An acetal servo shaft, 6 mm across, swings to and fro in the roof of an ABS housing and needs an upper bearing there. The housing offers a round seat 8.5 mm across and 2.25 mm deep, open from below; the shaft's shoulder runs 0.1 mm under its mouth, and an O-ring lies against its far end. Both are moulded with 0.5 degrees of draft and widen downward: the shaft from 6 mm at the seat's far end to 6.04 mm at its mouth, the seat from 8.5 mm to 8.53 mm, where a 0.3 mm lead-in begins. At stall the shaft presses sideways with 86 N for a few seconds, and it turns at up to 62 rpm. The bearing must stay put without tightening on the shaft; 300,000 are fitted a year.

Nylon is a good partner for an acetal shaft, and a small moulding costs little. The bore's lead-in leaves 1.95 mm of its height to bear, so the pressure is 86/(6 x 1.95) = 7.4 MPa, which a plain bearing bears at this slow, short motion.

The bore is 6.06 mm at its upper end and widens downward with the shaft, for 0.06 mm of play. A plain press fit would pass its squeeze straight to the bore. Instead the body is 8.38 mm across at its upper end and drops into the seat freely, while twelve narrow ribs stand out to 8.58 mm. Each rib is crushed by 0.04 mm and grips locally, so the bore closes little.

The ribs taper toward the end that enters first. The bore has a lead-in at its lower end, where the shaft comes in. The full 2.25 mm of height is used, so the bush also backs up the O-ring.

CAD program (CadQuery, mm):

```python
"""Output bush. z = 0 is its lower end, at the mouth of the seat."""

import math
import cadquery as cq

DRAFT = 0.5
LEAD_IN = 0.3
SLIP = 0.06
CRUSH, CRUSH_RIB_W = 0.04, 0.6  # how far a crush rib stands into the part that it grips
OUTPUT_Z = (26.1, 31.1, 34.35)  # heights above the servo's underside: the two faces of the gear wheel on the shaft, and the shaft's shoulder
END_PLAY = 0.1
BEARING_PLAY = 0.06
ROOF_BOSS_Z = OUTPUT_Z[2] + END_PLAY
BUSH_D = 8.5
BUSH_RIBS = 12
BUSH_Z = (ROOF_BOSS_Z, 36.7)
SHAFT_D = 6


def tan(degrees):
    return math.tan(math.radians(degrees))


def turned(*points):
    """A solid of revolution about the z axis, from (radius, z) points."""
    return cq.Workplane("XZ").polyline(points).close().revolve(360, (0, 0), (0, 1))


def make_output_bush():
    height, bore_r, outer_r = BUSH_Z[1] - BUSH_Z[0], (SHAFT_D + BEARING_PLAY) / 2, BUSH_D / 2 - SLIP
    taper, rib_at = (height - LEAD_IN) * tan(DRAFT), BUSH_D / 2 + CRUSH - CRUSH_RIB_W / 2
    bush = turned((bore_r + 0.15, 0), (outer_r + taper, 0), (outer_r, height), (bore_r, height), (bore_r + taper, LEAD_IN))
    # crush ribs, which grip the seat without closing the bore
    rib = turned((0, 0), (CRUSH_RIB_W / 2 + taper, 0), (CRUSH_RIB_W / 2, height - LEAD_IN), (CRUSH_RIB_W / 4, height), (0, height)).val()
    ribs = cq.Workplane("XY").polarArray(rib_at, 0, 360, BUSH_RIBS).eachpoint(lambda loc: rib.moved(loc))
    return bush.union(ribs)


result = make_output_bush()
```
